Ground plate of a 42 kg wafer robot. Coordinates in mm from its centre, +y to the rear.
- Machine deck below: flat, four M8 at (±101, ±123).
- Backbone on top: M6 threads at (±42, 106), (±83, 48), (±83, 104); 5 mm dowels at (±83, 76).
- Cover post: M4 threads at (±10, -130.9). Stop post: M4 at (0, 66); it strikes down with about 3.5 kN.
- Lift base: M4 threads at (114.4, -34.5), (55.6, -0.5), (85.9, -79.9), (30.5, -47.9); 4 mm dowels at (49.6, -10.9), (73.9, -100.7).
- Its belt, 9 wide, runs round (98, 5) at radius 25 and (58.2, -63.9) at radius 17. The pulleys and their shafts end 3.5 above the plate, and the belt must slip off beneath them.
- M3 fixings: circuit board (-56±51, -10±31), valves (13.5, 30), (46.5, 30). M4 earths: (-36, 60), (-36, 76), (-64, 66).
- Tilting load 60 N m. Room 320 square. 200 a year.

The plate is the datum for backbone and lift base, so flatness matters most. I take 6061 plate, faced on both sides and milled and drilled in the same clampings.

It is 290 square and 10 thick. The screws into backbone, posts and lift base come from below with countersunk heads, so the underside lies flat on the deck; an M6 head sinks about 3.7 mm. The stop post's blow goes straight through into the deck.

A 9 mm belt can't pass a 3.5 mm gap. A pocket 7 deep under the pulleys makes it 10.5 and leaves a 3 mm floor. Its ends, 28.5 and 22 in radius, clear the belt's 25 and 17.

Of each two dowels, one stands in a round hole and the other in a slot 0.04 wider than the dowel, which points at the first. That fixes the angle and lets the distance scatter. Board, valves and earth screws get tapped through holes. The sides are notched, and the corners have further holes.

The part in build123d (millimetres):

```python
"""Foot."""

import math
from build123d import *

PITCH = {2.5: 0.45, 3: 0.5, 4: 0.7, 5: 0.8, 6: 1.0}  # ISO 261, coarse
CLEARANCE = {2.5: 2.9, 3: 3.4, 4: 4.5, 5: 5.5, 6: 6.6}  # ISO 273, medium
SUNK_HEAD = 2.24  # ISO 10642, times the thread's size
HTD_5M = dict(pitch=5, line=0.57, root=1.56, depth=2.2, back=1.7, wide=9, pulley=10, rim=0.8)
PLAY = 0.04  # a dowel's slot is this much wider than the dowel
UP = (0, 0, 1)
DOWN = (0, 0, -1)
HANGING = (Align.CENTER, Align.CENTER, Align.MAX)


def grid_of(wide, high, x=0, y=0):
    return [(x + i * wide / 2, y + j * high / 2) for i in (-1, 1) for j in (-1, 1)]


def across_x(*points):
    return [(x, side * y) for x, y in points for side in (-1, 1)]


def across_y(*points):
    return [(side * x, y) for x, y in points for side in (-1, 1)]


def turned(frame, points):
    return [tuple((frame * Pos(x, y)).position)[:2] for x, y in points]


def pulley_r(teeth, form=HTD_5M):
    return teeth * form["pitch"] / (2 * math.pi) - form["line"]


def belt_centres(length, teeth_a, teeth_b, form=HTD_5M):
    free = length - form["pitch"] * (teeth_a + teeth_b) / 2
    return (free + math.sqrt(free ** 2 - 8 * (pulley_r(teeth_a, form) - pulley_r(teeth_b, form)) ** 2)) / 4


FOOT = 290
FOOT_T = 10
FOOT_CORNER = 3
NOTCH_X = 121  # floor of the four notches
NOTCH_Y = 118.5
NOTCH_W = 29
NOTCH_R = 3
FOOT_HOLES = {10: [(101, 123)], 5.5: [(111, 111), (91, 136)], 3.4: [(120, 141), (134, 141), (134, 94)]}  # in each corner
FOOT_ODD_HOLES = {8: [(134, -76)], 5.5: [(122, -67)]}
BODY_R = 145
COVER_T = 1
ROLL_ANGLE = 74  # half the rolled arc of a cover
ROLL_RUN_OUT = 1.5  # straight between the roll and the crease
CREASE_R = 2
FLAT_Y = (BODY_R - CREASE_R - COVER_T) * math.sin(math.radians(ROLL_ANGLE)) + ROLL_RUN_OUT * math.cos(math.radians(ROLL_ANGLE)) + CREASE_R + COVER_T  # outside of the seam strips
POST_Y = FLAT_Y - COVER_T
SEAM_X = 10  # the cover post's screws, from the middle
POST_T = 16
POST_SCREWS = across_y((SEAM_X, POST_T / 2 - POST_Y))
SEAT_Y = 100  # the milled rail seats
SPINE_SCREWS = across_y((42, 106), (83, 48), (83, 104))
SPINE_DOWELS = across_y((83, 76))
SPINE_DOWEL_D = 5
DOWEL_TRAVEL = 1  # a dowel that goes with another dowel or with a pilot stands in a slot that points at that one
EARTH_POINTS = [(-36, 60), (-36, 76), (-64, 66)]  # on the foot, one for each lead: from the socket, to the panel, to the backbone
BLOCK_H = 28
SCREW_XY = (98, 5)  # the ball screw's axis
LIFT = Pos(*SCREW_XY) * Rot(0, 0, -120)  # x runs from the ball screw to its motor
MOTOR_TEETH = 20
SCREW_TEETH = 30
LIFT_BELT = 285  # pitch length
LIFT_CENTRES = belt_centres(LIFT_BELT, SCREW_TEETH, MOTOR_TEETH)
LIFT_TUNNEL_R = (28.5, 22)
BELT_POCKET_DEPTH = 7
LIFT_BASE_SCREWS = across_x((26, 34), (LIFT_CENTRES, 32))
LIFT_BASE_DOWELS = [(38, -34), (LIFT_CENTRES + 24, 32)]
LIFT_DOWEL_D = 4
FOOT_DOWELS = ((SPINE_DOWELS, SPINE_DOWEL_D), (turned(LIFT, LIFT_BASE_DOWELS), LIFT_DOWEL_D))
VALVES_AT = (30, 30)
MANIFOLD_SCREWS = [(-16.5, 0), (16.5, 0)]
JUNCTION_AT = (-56, -10)
JUNCTION_HOLES = (102, 62)
CARRIAGE_T = 12
CARRIAGE_Y = SEAT_Y - BLOCK_H - CARRIAGE_T
BUMPER_Y = CARRIAGE_Y + CARRIAGE_T / 2


def seats(points, level, way=UP):
    """Places on the face at level that looks along way; a point gives the other two coordinates in their order."""
    axis = [abs(v) for v in way].index(1)
    return [Plane((*p[:axis], level, *p[axis:]), z_dir=way).location for p in points]


def drill(places, d, depth):
    with Locations(*places):
        Cylinder(d / 2, depth, align=HANGING, mode=Mode.SUBTRACT)


def tap(places, size, depth, blind=True):
    drill(places, size, depth)
    if blind:
        drill(places, size - PITCH[size], depth + 3 * PITCH[size])


def countersink(places, size, depth):
    drill(places, CLEARANCE[size], depth)
    with Locations(*places):
        Cone(size / 2, size * SUNK_HEAD / 2, size * (SUNK_HEAD - 1) / 2, align=HANGING, mode=Mode.SUBTRACT)


def cut(sketch, z0, z1):
    extrude(Pos(0, 0, z0) * sketch, z1 - z0, dir=UP, mode=Mode.SUBTRACT)


def dowel_slot(dowels, d):
    """Round the second of two places: it keeps the piece from turning about the dowel or pilot at the first, and leaves their distance free."""
    (x0, y0), (x1, y1) = dowels
    with BuildSketch() as slot:
        with Locations((x1, y1)):
            SlotCenterToCenter(DOWEL_TRAVEL, d + PLAY, rotation=math.degrees(math.atan2(y1 - y0, x1 - x0)))
    return slot.sketch


def corners(sketch, *points):
    return [sketch.vertices().sort_by_distance((x, y, 0))[0] for x, y in points]


def pear(r0, r1, length, x=0, inset=0, start=None, end=None):
    """The outline round two circles on the x axis, cut square at start or end."""
    r0, r1, slope = r0 - inset, r1 - inset, (r0 - r1) / length
    rise = math.sqrt(1 - slope * slope)
    a, b = across_x((x + r0 * slope, r0 * rise)), across_x((x + length + r1 * slope, r1 * rise))
    with BuildSketch() as outline:
        with BuildLine():
            ThreePointArc(a[1], (x - r0, 0), a[0])
            Line(a[0], b[0])
            ThreePointArc(b[0], (x + length + r1, 0), b[1])
            Line(b[1], a[1])
        make_face()
        if start is not None:
            split(bisect_by=Plane.YZ.offset(start), keep=Keep.TOP)
        if end is not None:
            split(bisect_by=Plane.YZ.offset(end), keep=Keep.BOTTOM)
    return outline.sketch


with BuildPart() as foot:
    with BuildSketch() as plan:
        Rectangle(FOOT, FOOT)
        with Locations(*grid_of(FOOT, 2 * NOTCH_Y)):
            Rectangle(FOOT - 2 * NOTCH_X, NOTCH_W, mode=Mode.SUBTRACT)
        fillet(corners(plan, *grid_of(FOOT, FOOT)), FOOT_CORNER)
        fillet([v for v in plan.vertices() if abs(abs(v.X) - NOTCH_X) < PLAY], NOTCH_R)
    extrude(amount=FOOT_T)
    cut(LIFT * pear(*LIFT_TUNNEL_R, LIFT_CENTRES), FOOT_T - BELT_POCKET_DEPTH, FOOT_T)
    for d, points in FOOT_HOLES.items():
        drill(seats(across_x(*across_y(*points)), FOOT_T), d, FOOT_T)
    for d, points in FOOT_ODD_HOLES.items():
        drill(seats(points, FOOT_T), d, FOOT_T)
    countersink(seats(SPINE_SCREWS, 0, DOWN), 6, FOOT_T)
    countersink(seats(POST_SCREWS + [(0, BUMPER_Y)] + turned(LIFT, LIFT_BASE_SCREWS), 0, DOWN), 4, FOOT_T)
    for dowels, d in FOOT_DOWELS:
        drill(seats(dowels[:1], FOOT_T), d, FOOT_T)
        cut(dowel_slot(dowels, d), 0, FOOT_T)
    tap(seats(EARTH_POINTS, FOOT_T), 4, FOOT_T, blind=False)
    tap(seats(grid_of(*JUNCTION_HOLES, *JUNCTION_AT) + turned(Pos(*VALVES_AT), MANIFOLD_SCREWS), FOOT_T), 3, FOOT_T, blind=False)

result = foot.part
```
